Upper cover of a toy rover's chassis, 100,000 a year. X runs forward from the middle axle, Y left from the centre, Z up; axles at X 76, 0, −76, Z 30, in 7 mm bushes.

- Tub below: X −91 to 93.4, 153 wide, rim at Z 30, rising to 43 across the nose and to 40 in two tabs at the tail, Y ±37.5 to ±49.5. A bay 78.6 wide ahead of X 51.8 stays free.
- Arm well, under your roof: inside X −42.4 to 47.2, 84 wide, 99.6 behind X −4.1.
- Shoulder caps: X 14, radius 16, out to Y ±52.5.
- Front drums: X 76.5, Z 45, radius 24.5, 18.5 beyond Y ±55.
- Screw holes in tub and well: (44.5, ±47.6, 50), (−14, ±57, 57), (−83, ±26, 31).
- Battery case, against X −76: screws at Y ±24, Z 70; plug 13 x 10 at Z 61.
- Slide switch in the tail: Y 52.75, Z 68, travel 3.
- Charging socket, in the tub's right tab: Y −43.5, Z 34.

People lift the 1.45 kg rover by it.

This is a wide, visible shell with openings on nearly every side, so I mould it in ABS with a 1.8 mm wall. The roof is arched along and across, which stiffens it round the large well opening. Inside corners where walls meet are rounded to 0.9 mm, and the roots of bosses and fins to 0.5 mm.

The mould parts along the skirt's edge at axle height. Where the seam steps up across the nose, its flanks lean 4 degrees so that the mould halves shut without rubbing. One slide from behind forms the tail: fins, switch window, battery openings, and a notch on each side, the right one for the charging socket.

Six 5.5 mm bosses hang from the roof and the rear ledge down to the given joint heights. Their 2.1 mm pilots take 2.6 mm thread-forming screws from below, so no head shows on top. The large opening follows the well's inner edge, and the drums have 0.2 mm of room. Two ribs guide the switch, whose 6 x 9 mm window allows its travel.

CAD program (build123d, mm):

```python
"""Deck."""

import functools
import math
from build123d import *

WALL = 1.8
DRAFT = 1.0
CORNER, ROOT = WALL / 2, 0.5  # inside radii: where walls meet, and at the roots of ribs and bosses
SHUT_OFF = 4  # the lean of edges and steps along which the halves of a mould shut on each other
GAP = 0.2  # running room between moulded faces
SCREW = dict(d=2.6, length=8, head=4.9, height=2.16, pilot=2.1, clear=2.9, boss=5.5, well=5.4, flange=1.8)
AXLE_Z = 30
WHEELBASE = 76
AXLES = (WHEELBASE, 0, -WHEELBASE)
BUSH_D, BUSH_Y = 7, 70
BODY_HALF, BAY_HALF, BAY_X, NOSE_X, TAIL_X = 76.5, 39.3, 51.8, 93.4, -91
LEDGE_Z = 45
SILL_Z = 57
BACK_X = -76
DECK_CENTRE = (-75, -225)  # the deck is an arc about this cross axis
DECK_SECTION = [(250, -90), (250, 90), (284, 90), (308.5, 67.5, 2), (309.6, 65.5, 2), (322.5, 0, 280), (309.6, -65.5, 2), (308.5, -67.5, 2), (284, -90)]
DECK_LINE = [(306.8, 68.6), (308.6, 68.1), (307.1, 69.3)]  # the groove along each shoulder of the deck
WELL_FRONT = 46.8
WELL_BACK = -42
WELL_HALF = 41.7
WELL_WIDE = 49.5
DRUM, DRUM_R, DRUM_STEP_R, DRUM_Y = (76.5, LEDGE_Z), 24.5, 18.5, (35.4, 55, 68)
BLOCK_Y, BLOCK_Z = (42.5, 63), 77
SWITCH = (52.75, 68)
WELL_JOINT_Z = 31
FRONT_JOINT_Z = 50
EAR_Z = 57
REAR_SCREWS = [(-83, 26)]
FRONT_SCREWS = [(44.5, 47.6)]
EAR_SCREWS = [(-14, 57)]
TRAY_SCREWS = [(y, 70) for y in (24, -24)]
TAIL_NOTCH = (37.5, 49.5, 40)  # on each side of the fins: from Y, to Y, top
SWITCH_TRAVEL = 3
PACK_WINDOW = (-6.5, 6.5, 56, 66)
SHOULDER = (14, 67)
CAP_R, CAP_Y = 16, (41.9, 52.5)


def spot(axis, a, b, h):
    """The point (a, b) of an outline, at h along its axis."""
    return {"z": Vector(a, b, h), "y": Vector(a, h, b), "x": Vector(h, a, b)}[axis]


def polar(radius, angle, centre=(0, 0)):
    return centre[0] + radius * math.cos(math.radians(angle)), centre[1] + radius * math.sin(math.radians(angle))


def rect(a0, a1, b0, b1, radius=0):
    return [(a0, b0, radius), (a1, b0, radius), (a1, b1, radius), (a0, b1, radius)]


def paired(half, across=1):
    """A symmetric outline from its half; across is the coordinate that changes sign."""
    return half + [tuple(-v if k == across else v for k, v in enumerate(c)) for c in half[::-1] if c[across]]


def outline(corners, h=0, axis="z", inset=0, least=0.2):
    """The sketch of an outline, moved inward by inset; a rounded corner keeps the least radius."""
    points = [Vector(*c[:2]) for c in corners]
    ways = [(q - p).normalized() for p, q in zip(points, points[1:] + points[:1])]
    sense = math.copysign(1, sum(p.cross(q).Z for p, q in zip(points, points[1:] + points[:1])))
    runs = []
    for corner, point, before, after in zip(corners, points, ways[-1:] + ways, ways):
        turn = math.atan2(before.cross(after).Z, before.dot(after))
        point += Vector(0, 0, sense).cross(before + after) * (inset / (1 + before.dot(after)))
        if len(corner) < 3 or not corner[2]:
            runs.append([point])
            continue
        radius = max(corner[2] - inset * sense * math.copysign(1, turn), least)
        reach = radius * math.tan(abs(turn) / 2)
        runs.append([point - before * reach, point + (after - before).normalized() * (radius / math.cos(turn / 2) - radius), point + after * reach])
    runs, edges = [[spot(axis, p.X, p.Y, h) for p in run] for run in runs], []
    for run, following in zip(runs, runs[1:] + runs[:1]):
        if len(run) == 3:
            edges.append(Edge.make_three_point_arc(*run))
        if (following[0] - run[-1]).length > 1e-5:
            edges.append(Edge.make_line(run[-1], following[0]))
    return Face(Wire(edges))


def profile(corners, inset=0):
    """The half section (radius, z) of a round piece, to revolve about Z."""
    return outline(corners, 0, "y", inset)


def prism(corners, start, end, axis="z", inset=0, taper=DRAFT, edge=0):
    """An extrusion that is widest at start and draws in toward end, where its edge may be rounded."""
    way = spot(axis, 0, 0, end - start)
    solid = Solid.extrude(outline(corners, start, axis, inset, 0.2 + way.length * math.tan(math.radians(taper))), way)
    if taper:
        sides = solid.faces().sort_by(Axis((0, 0, 0), way))[1:-1]
        solid = solid.draft(sides, Plane(spot(axis, 0, 0, start), z_dir=way), taper)
    return solid.fillet(edge, solid.faces().sort_by(Axis((0, 0, 0), way))[-1].edges()) if edge else solid


def turned(corners, at=(0, 0), axis="z", inset=0):
    """A body of revolution from its half section (radius, place along the axis)."""
    corners = [(c[0] or -inset, *c[1:]) for c in corners]
    return Solid.revolve(profile(corners, inset), 360, Axis.Z).transform_shape(Plane(spot(axis, *at, 0), spot(axis, 1, 0, 0), spot(axis, 0, 0, 1)).reverse_transform)


def cone(at, d, start, end, axis="z", taper=0.6, edge=0):
    """A pin or bore that is d across at its end, and wider by its draft at its start."""
    return turned([(0, start), (d / 2 + abs(end - start) * math.tan(math.radians(taper)), start), (d / 2, end, edge), (0, end)], at, axis)


def put(*solids, pair=False, within=None, mode=Mode.ADD):
    """Adds features to the piece in hand; pair repeats them on the right side, within trims them to a body."""
    solids = [*solids, *(s.mirror(Plane.XZ) for s in solids if pair)]
    add([part for s in solids for part in (s & within if within else s).solids()], mode=mode)


def cut(*solids, pair=False):
    put(*solids, pair=pair, mode=Mode.SUBTRACT)


def keep(solid):
    add(solid, mode=Mode.INTERSECT)


def bends(body):
    """Each edge of a body with the sine of the bend across it, which is positive in an inside corner."""
    sides = {}
    for face in body.faces():
        for edge in face.edges():
            sides.setdefault(edge, []).append((face.normal_at(edge @ 0.5), edge % 0.5))
    return [(edge, normal.cross(run).dot(other[0][0])) for edge, ((normal, run), *other) in sides.items() if other]


def blend(piece, radius, where):
    """Rounds the inside corners of the piece in hand; where picks them by their middles."""
    fillet([edge for edge, bend in bends(piece.part) if bend > 0.05 and where(edge @ 0.5)], radius)


def round_bosses(points, axis="z", reach=(1.5, 3.5)):
    """Picks the corners round bosses, and leaves those in their holes."""
    return lambda at: any(reach[0] < (at - spot(axis, *point, 0)).cross(spot(axis, 0, 0, 1)).length < reach[1] for point in points)


def hollow(form, wall, radius=CORNER, play=0):
    """The room with round corners that a wall leaves in a form; form gives the body at an inset."""
    return form(wall + radius).offset_3d([], radius - play)


def skin(body, at, axis, way):
    """Where a line along the axis leaves a body."""
    line = Axis(spot(axis, *at, 0), spot(axis, 0, 0, way))
    return way * max(point.dot(line.direction) for point, _ in body.find_intersection_points(line))


def pilots(points, joint, depth, axis="z", screw=SCREW):
    """Drafted holes with a lead-in, for screws that form their own thread; depth is signed."""
    way, r = math.copysign(1, depth), screw["pilot"] / 2
    section = [(0, joint - way), (screw["d"] / 2, joint - way), (screw["d"] / 2, joint), (r, joint + 0.4 * way), (r - 0.01 * abs(depth), joint + depth), (0, joint + depth)]
    return [turned(section, at, axis) for at in points]


def bosses(points, joint, root, axis="z", screw=SCREW, within=None):
    """Screw bosses from the joint face to their root; within a mid-wall body they end where they meet it."""
    way = math.copysign(1, root - joint)
    roots = [skin(within, at, axis, way) if within else root for at in points]
    put(*[cone(at, screw["boss"], r + way * 4 * bool(within), joint, axis) for at, r in zip(points, roots)], within=within)
    cut(*[hole for at, r in zip(points, roots) for hole in pilots([at], joint, way * min(abs(r - joint) - 0.5, 9 * screw["pilot"]), axis, screw)])


def holes(points, d, start, end, axis="z"):
    return [cone(at, d, start, end, axis, 0) for at in points]


def both(*points):
    """Points (X, Y) with their partners on the right side."""
    return [(a, side * b) for a, b in points for side in (1, -1)]


BODY_PLAN = paired([(BAY_X, BAY_HALF, 0.8), (NOSE_X, BAY_HALF, 0.8), (NOSE_X, BODY_HALF, 0.8), (TAIL_X, BODY_HALF, 4)])
WELL_PLAN = paired([(WELL_FRONT, WELL_HALF, 1), (-4.5, WELL_HALF, 1), (-4.5, WELL_WIDE, 1), (WELL_BACK, WELL_WIDE, 4)])
TUB_TOP, NOSE_SEAM = LEDGE_Z - WALL - 0.1, BODY_HALF - WALL - 0.8


def back_wall(z):
    """The X of the deck's back wall, which leans by its draft."""
    return BACK_X + (z - LEDGE_Z) * math.tan(math.radians(DRAFT))


def axle_notches(end=BODY_HALF + 1):
    return holes([(x, AXLE_Z) for x in AXLES], BUSH_D + 0.04, BUSH_Y + 3, end, "y")


def nose_step(start, end, play=0):
    """Where the seam of tub and deck steps up across the nose; its flanks lean."""
    flank = lambda z: (NOSE_SEAM + play - (z - AXLE_Z) * math.tan(math.radians(SHUT_OFF)), z)
    return prism(paired([flank(AXLE_Z - 1), flank(TUB_TOP + play / 2)], 0), start, end, "x", taper=0)


def tail_notch(inset=0):
    """Where the tub's back wall shows through the deck's skirt."""
    inner, outer, top = TAIL_NOTCH
    return prism([(inner - 0.7, AXLE_Z - 2), (outer + 0.7, AXLE_Z - 2), (outer, top), (inner, top)], TAIL_X - 2, TAIL_X + 3.5, "x", inset, 0)


def over_sill(inset):
    """The space above the sill in front of the well; its rear face leans."""
    foot = (WELL_FRONT - 7, SILL_Z)
    return prism([foot, (110, SILL_Z), (110, 110), polar(55, 90 + SHUT_OFF, foot)], -100, 100, "y", -inset, 0)


@functools.cache
def deck_body(inset):
    """The deck's outer form, or the room under it."""
    low = AXLE_Z - bool(inset)
    with BuildPart() as body:
        put(turned(DECK_SECTION, DECK_CENTRE, "y", inset) & prism([(110, 10), (110, 110), (-58, 110), (back_wall(77), 77, 3), (back_wall(10), 10)], -85, 85, "y", inset, 0))
        cut(over_sill(inset) & prism(rect(0, 120, -WELL_HALF, WELL_HALF), 110, LEDGE_Z, inset=-inset))
        put(prism([(110, 10), (110, LEDGE_Z), (TAIL_X - 0.5, LEDGE_Z, 5), (TAIL_X - 0.5, 10)], -85, 85, "y", inset, 0))
        put(prism(rect(TAIL_X + 0.6, -60, *BLOCK_Y, 2), low, BLOCK_Z - inset, inset=inset, edge=1.5 * (not inset)), pair=True)
        keep(prism(BODY_PLAN, low, 100, inset=inset, taper=0.6))
    return body.part.solid()


@functools.cache
def deck_room(play=0):
    return hollow(deck_body, WALL, play=play)


def drum_opening():
    _, step, end = DRUM_Y
    return turned([(0, 30), (DRUM_R + GAP, 30), (DRUM_R + GAP, step - 3), (DRUM_STEP_R + 2.8, step + 0.3), (DRUM_STEP_R + GAP, step + 0.6), (DRUM_STEP_R + GAP, end - 4.5), (DRUM_STEP_R - 4.2, end - 0.3), (0, end + 0.5)], DRUM, "y")


def deck_windows():
    """The switch's window in its oval hollow, and the openings for the pack's screws and plug."""
    y, z = SWITCH
    return [prism(rect(y - 3, y + 3, z - 3 - SWITCH_TRAVEL, z + 3, 0.8), TAIL_X - 1, TAIL_X + 3.6, "x"), prism(rect(y - 5, y + 5, z - 8 - SWITCH_TRAVEL, z + 7, 4.9), TAIL_X, TAIL_X + 1.9, "x", taper=3),
            *holes(TRAY_SCREWS, SCREW["clear"], BACK_X - 2, BACK_X + 3, "x"), prism(rect(*PACK_WINDOW, 1.5), BACK_X - 2, BACK_X + 3, "x")]


with BuildPart() as deck:
    add(deck_body(0))
    put(prism([(BACK_X + 0.8, LEDGE_Z - 1), (TAIL_X + 5.5, LEDGE_Z - 1), (BACK_X - 2, 68, 1), (BACK_X + 0.8, 68)], 60, 75, "y", taper=0) & prism(rect(-100, -70, 67.8, 69.6), LEDGE_Z - 2, 70, taper=0.6), pair=True)
    blend(deck, CORNER, lambda at: at.X < BACK_X + 1)
    cut(deck_room())
    cut(nose_step(BAY_X - 5, 100, 0.2))
    cut(prism(WELL_PLAN, 100, SILL_Z - WALL - 0.5, inset=-0.4, taper=0.5))
    cut(drum_opening(), prism(rect(SHOULDER[0] - CAP_R - 0.4, SHOULDER[0] + CAP_R + 0.4, 30, CAP_Y[1] + 0.4, 3), 100, SHOULDER[1] - 6, taper=0.5), *axle_notches(), tail_notch(), pair=True)
    cut(turned(DECK_LINE, DECK_CENTRE, "y") & prism(rect(-68, 60, 60, 80), LEDGE_Z, 100, taper=0), pair=True)
    put(*[prism(rect(y - 1.05, y + 1.05, AXLE_Z + 0.2, LEDGE_Z - 4.8), TAIL_X + 1, TAIL_X - 7.5, "x", edge=0.5) for y in [5.4 * (k - 6.5) for k in range(14)]])
    blend(deck, ROOT, lambda at: at.X < TAIL_X + 0.5 and abs(at.Y) < 36.5 and AXLE_Z + 2 < at.Z < LEDGE_Z - 7)
    put(prism(rect(-36.2, 36.2, LEDGE_Z - 5.2, LEDGE_Z - 3.2), TAIL_X + 1, TAIL_X - 5, "x", edge=0.5))
    bosses(both(*EAR_SCREWS), EAR_Z, 100, within=deck_body(WALL / 2))
    bosses(both(*FRONT_SCREWS), FRONT_JOINT_Z, 100, within=deck_body(WALL / 2))
    bosses(both(*REAR_SCREWS), WELL_JOINT_Z, LEDGE_Z - WALL / 2)
    blend(deck, ROOT, round_bosses(both(*EAR_SCREWS, *FRONT_SCREWS, *REAR_SCREWS)))
    # switch seat
    y, z = SWITCH
    put(*[prism(rect(TAIL_X + 2, TAIL_X + 9.5, y + way * 4.2 - 0.8, y + way * 4.2 + 0.8), BLOCK_Z - 1, z - 6, taper=0.5) for way in (1, -1)])
    cut(*deck_windows())

result = deck.part
```
